The flight controller of a drone senses motion, so the rotors' vibration must be kept from it. It rides on a part carried by four soft dampers.

- Controller: 70 x 44 x 16 mm, 40 g, with a flat underside for double-sided tape.
- Dampers: hollow silicone balls on an 84 x 36 mm rectangle, 0.37 N/mm each. Each ends in a neck 6 mm across and 1.5 mm long, with a head 8.4 mm across and 1.5 mm high above it.
- Rotors turn at about 46 Hz in hover. The mount's upright frequency should be near 25 Hz.
- The controller comes out now and then for service.
- 50 a year.

Four dampers give 1.48 N/mm together. For 25 Hz they must carry 1,480 / (2π × 25)² = 0.060 kg. The controller weighs 40 g, so the tray should weigh about 20 g. Here mass is wanted, and a very light tray would raise the frequency.

A plain plate of 6061-T6, 98 x 50 x 1.52 mm, weighs 19.4 g. Its thickness also suits the dampers' grooves. It is stiff, so controller and tray move as one body.

The four 6 mm holes follow the dampers' rectangle and keep 4 mm of metal to the edges. Along the tray, the damper heads end 2.8 mm short of the controller's case, which can therefore lie flat on its tape. The corners are rounded to 6 mm. The part is laser cut and needs no bend or thread: it is pulled off its dampers by hand. Straight from the laser its edges are sharp: those of the holes can nick the soft silicone as the heads are pulled through, and the outline meets the hand. Holes and outline are therefore broken by 0.3 mm on both faces, which leaves each damper's neck 0.9 mm of straight wall.

The part in CadQuery (millimetres):

```python
"""Controller tray."""

import cadquery as cq

THIN = 1.52
WINDOW_CORNER = 6
CONTROLLER_TRAY = (98, 50)
DAMPERS = (84, 36)
DAMPER_HOLE = 6
EDGE_BREAK = 0.3  # on both faces, for the soft dampers and the hand

dampers = (
    cq.Workplane("XY")
    .rarray(*DAMPERS, 2, 2)
    .circle(DAMPER_HOLE / 2)
    .extrude(THIN)
)

result = (
    cq.Workplane("XY")
    .rect(*CONTROLLER_TRAY)
    .extrude(THIN)
    .edges("|Z")
    .fillet(WINDOW_CORNER)
    .cut(dampers)
    .faces("<Z or >Z")
    .edges()
    .chamfer(EDGE_BREAK)
)
```
